- One of two grips, front and rear, by which two people lift a 29 kg tracked robot. Allow 400 N upward on each, which includes a jerk.
- It sits on an upright face of 3 mm aluminium sheet with two M5 nuts behind it, 96 mm apart on a level line.
- Measured from the middle of that line, the face is flat from 31 mm below to 15 mm above, and for 130 mm to either side.
- It may stand out 40 mm at most.
- Used outdoors, in rain and dirt.
- 80 a year.

At 80 a year a bow milled from 18 mm 6061-T6 plate needs no tooling, and black anodising suits the weather.

The bow stands out 34 mm. Its bar is 11 mm thick, which leaves 23 mm for the fingers. At the bar the opening is 58 mm wide, which suits three bare fingers and is tight for a thick glove; the 40 mm limit allows little more depth.

Strength isn't the issue. With 400 N in the middle of 96 mm, the bar sees 400 x 96 / 4 / 534 = 18 MPa, where 534 mm³ is the section modulus of 11 x 18 mm with its edges rounded by 3 mm.

The screws matter more. The load acts 28.5 mm from the face and the foot is only 9 mm high on each side of them, so they share 400 x 28.5 / 9 = 1,270 N. Two M5 carry that easily. Their heads are sunk in the legs, with 12 mm of metal under them, so nothing catches the hand. The outer corners are rounded by 5 mm. The bar's four long edges are rounded by 3 mm, since square ones would cut into the fingers at every lift. The rounding runs on along the legs to the face, where each foot keeps 10 mm of straight edge to bear on.

CAD program (FreeCAD, mm):

```python
"""Handle."""

import math
import FreeCAD as App
import Part
from FreeCAD import Vector

PX = Vector(1, 0, 0)
NX = Vector(-1, 0, 0)

CLEARANCE = {2: 2.4, 2.5: 2.9, 3: 3.4, 4: 4.5, 5: 5.5, 6: 6.6}  # ISO 273, medium
COUNTERBORE = {3: 6, 4: 7.5, 5: 9.5, 6: 11}
HANDLE_T = 18
HANDLE_REACH = 34
HANDLE_SEAT = 12
HANDLE_SCREWS = (-48, 48)


def sketch(level, outline):
    """A polygon across Z; a corner (x, y, radius) is rounded."""
    points = [Vector(corner[0], corner[1], level) for corner in outline]
    turns = []
    for k, (point, corner) in enumerate(zip(points, outline)):
        if len(corner) == 2:
            turns.append([point])
            continue
        back = (points[k - 1] - point).normalize()
        ahead = (points[(k + 1) % len(points)] - point).normalize()
        half, radius = back.getAngle(ahead) / 2, corner[2]
        middle = point + (back + ahead).normalize() * (radius / math.sin(half) - radius)
        turns.append([point + back * (radius / math.tan(half)), middle, point + ahead * (radius / math.tan(half))])
    edges = []
    for turn, following in zip(turns, turns[1:] + turns[:1]):
        if len(turn) == 3:
            edges.append(Part.Arc(*turn).toShape())
        if (following[0] - turn[-1]).Length > 1e-6:
            edges.append(Part.LineSegment(turn[-1], following[0]).toShape())
    return Part.Face(Part.Wire(edges))


def drilled(shape, points, way, d, depth):
    """Cuts a round hole at each point of a face that looks along way."""
    return shape.cut([Part.makeCylinder(d / 2, depth, point, way * -1) for point in points])


half = [(0, 56), (16, 56, 5), (HANDLE_REACH, 38, 5)]
grip = [(0, 40), (12, 40, 6), (23, 29, 6)]
outline = [*half, *((c[0], -c[1], *c[2:]) for c in half[::-1] + grip), *grip[::-1]]
handle = sketch(-HANDLE_T / 2, outline).extrude(Vector(0, 0, HANDLE_T))

# the bar's long edges, for the fingers; it runs on along the legs
long_edges = [
    e for e in handle.Edges
    if e.BoundBox.XLength < 1e-3 and e.BoundBox.ZLength < 1e-3 and e.CenterOfMass.x > HANDLE_SEAT
]
handle = handle.makeFillet(3, long_edges)

handle = drilled(handle, [Vector(HANDLE_REACH, y, 0) for y in HANDLE_SCREWS], PX, COUNTERBORE[5], HANDLE_REACH - HANDLE_SEAT)
handle = drilled(handle, [Vector(0, y, 0) for y in HANDLE_SCREWS], NX, CLEARANCE[5], HANDLE_SEAT)

result = handle
Part.show(result)
```
